The turning shoulder of a six-axis welding arm. Datum: J1's axis (z) and the seat of its reducer (z = 0); x points to J2. The arm hangs from its base, so in use z points down and the grease lies on the roof.

- J1 reducer: 182 mm spigot, twelve M8 on 204 mm. Its 160 mm gear turns at z 26 to 38, in grease.
- J1 motor: axis at x -100, face at z 78; 110 mm pilot, four M8 on 145 mm. Its 40 mm pinion turns at z 26 to 56.
- Cable tube, 48 mm, through the centre, with a 62 x 8 mm seal.
- J2: axis along y at x 160, z 291.4. Reducer face at y -20 (160 mm spigot, sixteen M8 on 175 mm); motor face at y 25 (same pattern as J1's).
- J1's fixed stop: a 30 mm sleeve at radius 210, z -5 to 37; it stands at x -210 when J1 is at zero. J1 turns 170° each way.
- An M16 stop post for J2 at x 145, z 107, with its foot at y -15; a rest post (M10 stud at x -5, y -130) and a cable bracket (two M8 at x -78 and -42, y 128) on the roof, at z 78.
- J2 peak torque: 1,400 N m.
- 20 a year.

One piece must be gearcase, motor mount and shoulder, and hold grease. At 20 a year that is a sand casting. Iron is stiffer than aluminium, and so close to J1's axis its weight costs little torque.

The body is a drum of 186 mm radius with 10 mm side walls, round the gear. A single core forms the grease room and leaves through the reducer's mouth. The mould parts on the plane y = 0, with 2° of draft on lug and bosses.

J2 sits on a lug, 45 mm thick between its two milled faces. Its root is about 130 mm long, so 1,400 N m pulls and pushes there with some 11 kN. The roof, about 12 mm thick, would flex under that, so a pier 60 mm wide runs from the lug through the grease room to the floor.

A 24 mm lug on the rim, reaching 225 mm radius, meets the stop sleeve. Pads on the roof take the rest post and the bracket. Only seats, bores, threads and gauge holes are machined.

The M8 holes in the roof and in J2's motor face open into the grease, so their screws and plugs go in with thread sealant. The rest post's stud needs none: its thread is 11 mm deep, just as far as the stud goes in. The hole is drilled 15.5 mm deep and its point reaches 18 mm, where the roof and its pad are 21 mm thick, so 3 mm of iron stay over the grease. A thread 3 mm deeper would leave only some 0.1 mm, which the core's tolerance can take away.

The part in build123d (millimetres):

```python
"""Turret. Here z is measured from the face of the arm's base: the seat of J1's reducer, z = 0 in the brief, lies at z = 147."""

import functools
import math
from build123d import *

PITCH = {3: 0.5, 4: 0.7, 5: 0.8, 6: 1.0, 8: 1.25, 10: 1.5, 12: 1.75, 16: 2.0, 20: 2.5}
SHOULDER_X = 160
SHOULDER_Z = 438.4
SERVO_130 = dict(frame=130, length=200, flange=12, pilot=110, pcd=145, screw=8, shaft=22, reach=50, plug=23)
J1_REDUCER = dict(od=222, flange=22, body=182, spigot=14, out=46, out_d=150, pcd=204, n=12, screw=8, out_pcd=120, out_n=12, out_screw=10, bore=62)
J2_REDUCER = dict(od=190, flange=22, body=160, spigot=14, out=46, out_d=130, pcd=175, n=16, screw=8, out_pcd=96, out_n=12, out_screw=10, bore=34)
LEAD_IN = 0.6
DRAFT = 2
BLEND = 5
ZERO_HOLE = (5, 8)  # a gauge with two pins enters the holes on both sides of a joint when it stands at its zero
J1_LUG = (225, 24, 152, 185)
STOP_POST = (40, 128)
J2_STOP_AT = (145, 254)
SPOT_FACE = 2
REST_PAD = (-5, -130, 20)
REST_STUD = (10, 25, 11)
J1_SEAT, J1_MOTOR_X, TURRET_R, TURRET_TOP, TURRET_WALL = 147, -100, 186, 225, 10
CABLE_TUBE = (48, 3)
TUBE_SEAL = (48, 62, 8)
GREASE_PORTS = [(45, -62), (45, 62)]
J2_PORT_PCD = 148
HUB_FACE, LUG_T, SHOULDER_R, LUG_ROOT = -66, 45, 100, (50, 178)
PIER_X, PIER_W, PIER_R = 98, 60, 12  # a pier carries the lug of J2 through the grease room to the turret's floor
J2_SEAT = HUB_FACE + J2_REDUCER["out"]
SPOOL_PAD = (-60, 128, 36)
UP = (0, 0, 1)
DOWN = (0, 0, -1)
RIGHT = (1, 0, 0)
BACK = (0, 1, 0)
FRONT = (0, -1, 0)
ABOVE, BELOW = (Align.CENTER, Align.CENTER, Align.MIN), (Align.CENTER, Align.CENTER, Align.MAX)


def at(point, up=UP, along=None):
    """The place at point whose z is up and whose x is along."""
    return Plane(point, x_dir=along or (BACK if abs(up[0]) > 0.9 else RIGHT), z_dir=up).location


def on_y(y, points):
    return [(x, y, z) for x, z in points]


def on_z(z, points):
    return [(x, y, z) for x, y in points]


def ring(pcd, count, start=0, centre=(0, 0)):
    turns = [math.radians(start + 360 * k / count) for k in range(count)]
    return [(centre[0] + pcd / 2 * math.cos(a), centre[1] + pcd / 2 * math.sin(a)) for a in turns]


def middle(span):
    return (span[0] + span[1]) / 2


def length_of(span):
    return span[1] - span[0]


def drill(d, points, face, depth):
    """Holes into the face that looks that way."""
    with Locations(*[at(p, face) for p in points]):
        Cylinder(d / 2, depth, align=BELOW, mode=Mode.SUBTRACT)


def tap(size, points, face, depth):
    """Blind threads, drilled three pitches deeper."""
    drill(size, points, face, depth)
    drill(size - PITCH[size], points, face, depth + 3 * PITCH[size])


def zero_hole(place, depth=ZERO_HOLE[1]):
    mouth, face = place
    drill(ZERO_HOLE[0], [mouth], face, depth)


def seat(d, points, face, depth):
    """A bore with a lead-in."""
    drill(d, points, face, depth)
    with Locations(*[at(p, face) for p in points]):
        Cone(d / 2, d / 2 + LEAD_IN, LEAD_IN, align=BELOW, mode=Mode.SUBTRACT)


def boss(d, points, face, height, taper=0):
    with Locations(*[at(p, face) for p in points]):
        if taper:
            Cone(d / 2, d / 2 - height * math.tan(math.radians(taper)), height, align=ABOVE)
        else:
            Cylinder(d / 2, height, align=ABOVE)


def blend(radius, points):
    """Rounds the corners of a casting that pass nearest to the points."""
    fillet([edges().sort_by_distance(p)[0] for p in points], radius)


def tangent(point, centre, r, side):
    """Where a line from point touches the circle; side 1 keeps the circle on its right."""
    dx, dy = point[0] - centre[0], point[1] - centre[1]
    a = math.atan2(dy, dx) - side * math.acos(r / math.hypot(dx, dy))
    return centre[0] + r * math.cos(a), centre[1] + r * math.sin(a)


def drafted(outline, below, above):
    """A casting's body from its outline on the parting plane; it tapers both ways."""
    with BuildPart() as solid:
        extrude(outline, amount=above, taper=DRAFT, dir=BACK)
        extrude(outline, amount=-below, taper=DRAFT, dir=FRONT)
    return solid.part


SHOULDER = (SHOULDER_X, SHOULDER_Z)
J2_MOTOR_FACE = J2_SEAT + LUG_T
J2_PORTS = ring(J2_PORT_PCD, 2, 90, SHOULDER)
SPOOL_PAD_BOLTS = [(SPOOL_PAD[0] + x, SPOOL_PAD[1]) for x in (-18, 18)]
J2_STOP_Y = J2_SEAT + 3 + SPOT_FACE
TURRET_ZEROS = [((0, TURRET_R, J1_SEAT + 7), BACK), ((SHOULDER_X + SHOULDER_R + 2, 14, SHOULDER_Z), RIGHT)]


def top_pad(place, z):
    """A tongue on the turret's roof, which tapers from the parting to a round end."""
    x, y, r = place
    side = 1 if y > 0 else -1
    with BuildSketch(Plane.XY.offset(z)) as pad:
        Polygon((x - side * (r + 6), 0), (x + side * (r + 6), 0), tangent((x + side * (r + 6), 0), (x, y), r, -1), tangent((x - side * (r + 6), 0), (x, y), r, 1), align=None)
        with Locations((x, y)):
            Circle(r)
    return pad.sketch


@functools.cache
def turret_skin():
    root = TURRET_TOP - 35
    with BuildSketch(Plane.XZ) as lug:
        back, front = (LUG_ROOT[0], root), (LUG_ROOT[1], root)
        Polygon(back, front, tangent(front, SHOULDER, SHOULDER_R + 2, -1), tangent(back, SHOULDER, SHOULDER_R + 2, 1), align=None)
        with Locations(SHOULDER):
            Circle(SHOULDER_R + 2)
    with BuildSketch(Plane.XZ) as stop:
        with Locations((J1_LUG[0], middle(J1_LUG[2:]))):
            RectangleRounded(J1_LUG[0] - TURRET_R + TURRET_WALL, length_of(J1_LUG[2:]), 4, align=(Align.MAX, Align.CENTER))
    with BuildPart() as skin:
        with BuildSketch(Plane.XZ) as drum:
            Polygon((0, J1_SEAT), (TURRET_R, J1_SEAT), (TURRET_R, TURRET_TOP - 12), (0, TURRET_TOP - 4), align=None)
            fillet(drum.vertices().group_by(Axis.X)[-1].sort_by(Axis.Y)[-1], 14)
        revolve(axis=Axis.Z)
        add(drafted(lug.sketch, J2_SEAT + 3, J2_MOTOR_FACE - 3))
        boss(2 * SHOULDER_R, [(SHOULDER_X, 0, SHOULDER_Z)], FRONT, -J2_SEAT, DRAFT)
        boss(176, [(SHOULDER_X, 0, SHOULDER_Z)], BACK, J2_MOTOR_FACE, DRAFT)
        blend(BLEND / 2, [(SHOULDER_X, J2_MOTOR_FACE - 3, SHOULDER_Z - 87)])
        boss(166, [(J1_MOTOR_X, 0, root)], UP, TURRET_TOP - root)
        boss(78, [(0, 0, root)], UP, TURRET_TOP - root)
        for pad in (SPOOL_PAD, REST_PAD):
            extrude(top_pad(pad, root), amount=TURRET_TOP - root)
        add(drafted(stop.sketch, -J1_LUG[1] / 2, J1_LUG[1] / 2))
    return skin.part


@functools.cache
def turret_room():
    mouth, wall, top = J1_REDUCER["body"] / 2 - 4, TURRET_R - TURRET_WALL, TURRET_TOP - 16
    with BuildPart() as room:
        with BuildSketch(Plane.XZ) as half:
            Polygon((0, J1_SEAT), (mouth, J1_SEAT), (mouth, J1_SEAT + 24), (114, J1_SEAT + 23), (126, J1_SEAT + 12), (wall, J1_SEAT + 13), (wall, top - 7), (0, top), align=None)
            fillet(half.vertices().filter_by_position(Axis.X, PIER_X, wall), 8)
        revolve(axis=Axis.Z)
        with BuildSketch(Plane.XY.offset(J1_SEAT)):
            with Locations((PIER_X, 0)):
                RectangleRounded(TURRET_R, PIER_W, PIER_R, align=(Align.MIN, Align.CENTER))
        extrude(amount=TURRET_TOP - J1_SEAT, mode=Mode.SUBTRACT)
        fillet(room.edges(Select.NEW), BLEND)
    return room.part


j1, j2, motor = J1_REDUCER, J2_REDUCER, SERVO_130
with BuildPart() as turret:
    add(turret_skin())
    add(turret_room(), mode=Mode.SUBTRACT)
    seat(j1["body"], [(0, 0, J1_SEAT)], DOWN, 26)
    tap(j1["screw"], on_z(J1_SEAT, ring(j1["pcd"], j1["n"])), DOWN, 15)
    seat(motor["pilot"], [(J1_MOTOR_X, 0, TURRET_TOP)], UP, 26)
    drill(motor["screw"], on_z(TURRET_TOP, ring(motor["pcd"], 4, 45, (J1_MOTOR_X, 0))), UP, 26)
    seat(TUBE_SEAL[1], [(0, 0, TURRET_TOP)], UP, TUBE_SEAL[2])
    drill(CABLE_TUBE[0] + 4, [(0, 0, TURRET_TOP)], UP, 26)
    drill(8, on_z(TURRET_TOP, SPOOL_PAD_BOLTS + GREASE_PORTS), UP, 26)
    seat(j2["body"], on_y(J2_SEAT, [SHOULDER]), FRONT, 28)
    tap(j2["screw"], on_y(J2_SEAT, ring(j2["pcd"], j2["n"], 0, SHOULDER)), FRONT, 15)
    seat(motor["pilot"], on_y(J2_MOTOR_FACE, [SHOULDER]), BACK, LUG_T)
    drill(motor["screw"], on_y(J2_MOTOR_FACE, ring(motor["pcd"], 4, 45, SHOULDER)), BACK, LUG_T - 28)
    drill(8, on_y(J2_MOTOR_FACE, J2_PORTS), BACK, LUG_T - 28)
    drill(STOP_POST[0] + 2, on_y(J2_STOP_Y, [J2_STOP_AT]), BACK, 2 * SPOT_FACE)
    tap(16, on_y(J2_STOP_Y, [J2_STOP_AT]), FRONT, 25)
    tap(REST_STUD[0], [(*REST_PAD[:2], TURRET_TOP)], UP, REST_STUD[2])  # no deeper than the stud goes in: the drill's point must stay out of the grease room
    for place in TURRET_ZEROS:
        zero_hole(place)

result = turret.part
```
